- Two 3 mm plastic covers meet on a sloping top with a 2 mm gap. This piece joins them from beneath, once on each side of the centreline, and keeps their edges level.
- Datum: the seam, measured along the slope, and the centreline.
- Front cover: 3.4 mm holes 10.3 mm ahead of the seam, 112 and 203 mm from the centreline.
- Rear cover: one 3.4 mm hole 32 mm behind the seam, 278 mm from the centreline.
- Room: from 65 mm off the centreline, where a column passes, to the cover's flank at 290 mm.
- Load: a hand on the seam. The screws are reached only from above.
- 20 a year, for left and right.

Nobody can hold a nut under the covers, so the strap itself carries the threads. It is laser-cut from 3 mm aluminium 5052-H32 and gets three tapped M3 holes. Six-millimetre screws pass 3 mm of cover and fill the 3 mm of thread.

The holes dictate the outline. Two lie close ahead of the seam, and the third lies far out and 32 mm behind it. The strap is therefore 44 mm wide at its inner end and widens to 77 mm at the outer one. It lies under both edges over its whole length, from 100 to 284 mm off the centreline, which clears the column and the flank.

The piece is flat and its holes go straight through. Turned over, the left strap is the right one, so one drawing serves both sides. The corners have a radius of 4 mm.

The model, in CadQuery:

```python
"""Seam strap. Lies under the seam of the two covers."""

from math import cos, radians
import cadquery as cq

SEAM_X = -80
SLOPE = 29
SEAM_SCREWS, HOOD_TOP_SCREW = ((-89, 112), (-89, 203)), (-52, 278)
STRAP_X, STRAP_Y, STRAP_T = (-99, -32), (100, 284), 3


def along_slope(x):
    return (x - SEAM_X) / cos(radians(SLOPE))


x0, x1 = map(along_slope, STRAP_X)
shape = [(x0, STRAP_Y[0]), (x0 + 44, STRAP_Y[0]), (x1, STRAP_Y[1] - 30), (x1, STRAP_Y[1]), (x0, STRAP_Y[1])]
strap = (
    cq.Workplane("XY")
    .polyline(shape)
    .close()
    .extrude(STRAP_T)
    .edges("|Z")
    .fillet(4)
    .faces(">Z")
    .workplane(origin=(0, 0, 0))
    .pushPoints([(along_slope(x), y) for x, y in (*SEAM_SCREWS, HOOD_TOP_SCREW)])
    .hole(3)
)

result = strap
```
